A child fills a toy robot's water tank through a short neck in its chest, and this plug closes it. The neck's bore is 8.6 mm across with a 0.5 mm chamfer at its mouth, and ends in a flat flange 14.4 mm across, from which everything is measured. The plug must go in and come out by hand many times, let air in as the tank slowly empties, and hold back up to 40 mm of water when the robot lies down; 100,000 a year.

Silicone is soft enough to seal on a plain bore and doesn't mind water. The skirt is 9.3 mm across, so the 8.6 mm bore squeezes it by 0.7. It is hollow, with a wall of about 2 mm, and gives way easily under a thumb. Its end narrows to 8.1 mm to find the hole.

A rim 14.8 mm across lies on the flange and stops the plug going in too far. A 1.5 mm thick lip sticks out beyond it on one side for a fingernail.

Air comes in through a 0.5 mm hole in the middle, pierced after moulding. A drop clinging to its mouth holds about 4 x 0.072/0.0005 = 576 Pa, or 59 mm of water, against the 40 asked. Hard shaking can still force out a few drops.

CAD program (CadQuery, mm):

```python
"""Filler plug. Its rim lies on the filler neck at z = 0. A pinhole lets air in as the tank empties, and is too fine to let water out."""

import cadquery as cq

DRAFT = 1.0

FILLER_BORE = 8.6
VENT_D = 0.5


def plug_blank():
    r = FILLER_BORE / 2 + 0.35
    plug = (
        cq.Workplane("XZ")
        .polyline([(0, 0), (2.6, 0), (2.8, -3.5), (r - 0.6, -3.5), (r, -2.6), (r, 0), (7.4, 0), (7.4, 1.7), (0, 2.2)])
        .close()
        .revolve(360, (0, 0, 0), (0, 1, 0))
        .edges("%CIRCLE")
        .edges(">Z")
        .fillet(1)
    )
    outline = cq.Sketch().polygon([(-7, -8.6), (1, -7), (-7, 1), (-7, -8.6)]).vertices("<Y").fillet(0.8).reset()
    lip = cq.Workplane("XY").placeSketch(outline).extrude(1.5, taper=DRAFT)  # the lip that a fingernail lifts
    return plug.union(lip)


vent = cq.Workplane("XY").workplane(offset=-1).circle(VENT_D / 2).extrude(4)

result = plug_blank().cut(vent)
```
